The hip drive of a walking exoskeleton is a sealed drum, 84 mm across. This part closes its outer end. Heights run outward from the joint with the drum's housing.

- The housing's spigot has an O-ring groove from 0 to 1.6 mm, with a floor 79.6 mm across and a 1 mm cord. Above it is a male thread, 81 x 0.75, up to 5.5.
- Inside lies a circuit board 77 mm across. Its screw heads rise to 17.8 and reach 38.3 mm from the axis.
- A light ring, 64.8 mm across and 2.1 high, is bonded in from outside and ends flush at 21. Its bosses hang down to 17.4, within 28 mm of the axis.
- A knock on the lid inside that ring must not reach the board.
- Rain and dust stay out, the outside is flush with the drum, and the workshop can open it.
- 2,000 a year.

Everything here is round, so the part is turned from a 6061 slug. An internal 81 x 0.75 thread holds it, which needs no screws in the narrow rim and can be undone for repair.

The first 2 mm of the bore are plain, 81.2 mm across. They leave 0.8 mm for the 1 mm cord, a squeeze of 20%, and a 0.3 mm chamfer leads over it. Behind the thread the bore widens to 81.6 mm, which gives the threading tool its run-out and leaves a 1.2 mm wall.

The light ring sits on a ledge at 18.9 mm, 0.8 thick, so a knock bears on metal and not on the bond. The ledge's 59 mm opening lets the bosses through. The end wall is 2.9 mm thick, and its inner face clears the screw heads by 0.3. A 3.5 mm radius rounds the outer edge.

The model, in build123d:

```python
"""Cap. z runs outward from the drum's inner end, so the joint with the housing lies at z = 21."""

import math
from functools import cache
from build123d import *

DRUM_R, DRUM_LENGTH, SEAM, CAP_EDGE, CAP_FACE = 42, 42, 21, 3.5, 1.1
LIGHT_R = 32.5
LID_SCREW_R = 25
CAP_THREAD = 81
CAP_PITCH = 0.75
SPIGOT_TOP = 26.5


def sin(angle):
    return math.sin(math.radians(angle))


def cos(angle):
    return math.cos(math.radians(angle))


def broken(points):
    """An outline's corners (a, b) or (a, b, break): a positive break is a chamfer, a negative one a radius. Gives (point, middle of the arc that leads to it, or None)."""
    out = []
    for before, here, after in zip([points[-1], *points], points, [*points[1:], points[0]]):
        corner, size = Vector(here[:2]), here[2] if len(here) > 2 else 0
        back, on = ((Vector(p[:2]) - corner).normalized() for p in (before, after))
        if size > 0:
            out += [(corner + back * size, None), (corner + on * size, None)]
        elif size < 0:
            half = back.get_angle(on) / 2
            reach = -size * cos(half) / sin(half)
            out += [(corner + back * reach, None), (corner + on * reach, corner - (back + on).normalized() * size * (1 / sin(half) - 1))]
        else:
            out.append((corner, None))
    return out


def outline(points):
    """The face inside such an outline."""
    row = broken(points)
    edges = [Edge.make_three_point_arc(a, middle, b) if middle else Edge.make_line(a, b) for (a, _), (b, middle) in zip([row[-1], *row], row) if (b - a).length > 1e-6]
    face = Face(Wire(edges))
    return face if face.normal_at().Z > 0 else -face


def turned(section):
    """A round body from its half section (r, z)."""
    with BuildPart() as body:
        with BuildSketch(Plane.XZ):
            add(outline(section))
        revolve(axis=Axis.Z)
    return body.part


CAP_THREAD_Z, CAP_RECESS = (SEAM + 2, SPIGOT_TOP + 0.5), (40.8, 37)
LIGHT_BASE, LEDGE = (LID_SCREW_R, 1), (29.5, 0.8)  # inner radius and thickness of the light ring's base, and of the cap's ledge under it
LEDGE_TOP = DRUM_LENGTH - CAP_FACE - LIGHT_BASE[1]
CAP_BORE_R = (CAP_THREAD - 1.08 * CAP_PITCH) / 2
CAP_OUT = [(DRUM_R, SEAM, 0.3), (DRUM_R, DRUM_LENGTH, -CAP_EDGE)]
CAP_IN = [(CAP_THREAD / 2 + 0.1, SEAM, 0.3), (CAP_THREAD / 2 + 0.1, CAP_THREAD_Z[0]), (CAP_THREAD / 2, CAP_THREAD_Z[0]), (CAP_THREAD / 2, CAP_THREAD_Z[1]), (CAP_RECESS[0], CAP_THREAD_Z[1]), CAP_RECESS,
          (CAP_BORE_R, CAP_RECESS[1]), (CAP_BORE_R, LEDGE_TOP - LEDGE[1], -2), (LEDGE[0], LEDGE_TOP - LEDGE[1]), (LEDGE[0], LEDGE_TOP), (LIGHT_R, LEDGE_TOP), (LIGHT_R, DRUM_LENGTH, 0.3)]


@cache
def make_cap():
    return turned(CAP_OUT + CAP_IN[::-1])


result = make_cap()
```
